We need 1,200 columns a year, four for each bench press. They tie the base to the top plate and hold the two apart. Nothing slides on them.

Heights are from the table, the base's upper face. The base has a seat for each column, 32 mm across and 8 mm deep. Below the seat a 17.5 mm hole runs on for 10 mm, into a recess 26 mm across and 17 mm deep that is open underneath.

The top plate's underside must stand 405 mm above the table, and equally high on all four columns, because the ram is guided from that plate and has to stay square to the table. The plate is 30 mm thick, with a 32 mm bore right through for each column.

The ram presses with up to 35 kN at the middle, so each column is pulled with 8.75 kN. Dies knock against the columns, and the air is damp.

Two shoulders, 405 mm apart, set the height of the top plate, so nothing needs adjusting. Both are turned in one holding, which keeps the four columns alike. The shaft is 40 mm across, which gives a shoulder 4 mm wide round each 32 mm spigot.

The lower spigot is 7 mm long in a seat 8 mm deep, so the shoulder lands first. An M16 screw from the base's recess holds it, in a thread 34 mm deep. The upper spigot fills 23 mm of the plate's bore. Above it an M30 x 2 thread, which still passes the bore, stands 26 mm out of the plate for a washer and a thin nut.

The smallest section is the thread's relief, 27 mm across: 8,750 / 573 = 15 N/mm2, little for C45. The shoulders face the ends, so the shaft can be ground from end to end. Hard chrome protects it from rust and knocks.

The part in CadQuery (millimetres):

```python
"""Column. z = 0 is the shoulder that stands on the base."""

import cadquery as cq

M16 = (16, 2, 14)  # major diameter, pitch, tap drill
M30X2_D = 30
RUN_OUT = 3
LOCATING = 0.04  # comes off a spigot
DAYLIGHT = 405
TOP_T = 30
COLUMN_D = 40
COLUMN_SEAT_D = 32
COLUMN_FOOT = 7
COLUMN_NECK = 23
COLUMN_TAPPED = 34
COLUMN_PROUD, COLUMN_TIP_EDGE, COLUMN_SEAT_EDGE = 26, 1.5, 0.4
COLUMN_TOP = DAYLIGHT + TOP_T + COLUMN_PROUD
COLUMN_RELIEF_D, COLUMN_RELIEF = 27, 4


def round_bar(d, z0, z1):
    return cq.Workplane("XY", origin=(0, 0, z0)).circle(d / 2).extrude(z1 - z0)


def groove(inner, outer, z, width):
    return cq.Workplane("XY", origin=(0, 0, z)).circle(outer / 2).circle(inner / 2).extrude(width)


def drill(z, d, depth):
    """A hole that ends in the point of a 118 degree drill."""
    return (
        cq.Workplane("XZ", origin=(0, 0, z))
        .polyline([(0, 0), (d / 2, 0), (d / 2, depth), (0, depth + 0.3 * d)])
        .close()
        .revolve(360, (0, 0, 0), (0, 1, 0))
    )


def tap(z, thread, depth, run_out=RUN_OUT):
    """A blind tapped hole, drilled run_out pitches deeper than its thread."""
    d, pitch, core = thread
    return drill(z, core, depth + run_out * pitch).union(round_bar(d, z, z + depth))


column = (
    round_bar(COLUMN_SEAT_D - LOCATING, -COLUMN_FOOT, DAYLIGHT + COLUMN_NECK)
    .edges("%CIRCLE")
    .chamfer(COLUMN_SEAT_EDGE)
    .union(round_bar(COLUMN_D, 0, DAYLIGHT))
    .union(round_bar(M30X2_D, DAYLIGHT, COLUMN_TOP))
    .faces(">Z")
    .edges()
    .chamfer(COLUMN_TIP_EDGE)
    .cut(groove(COLUMN_RELIEF_D, COLUMN_D, DAYLIGHT + COLUMN_NECK, COLUMN_RELIEF))
    .cut(tap(-COLUMN_FOOT, M16, COLUMN_TAPPED))
)

result = column
```
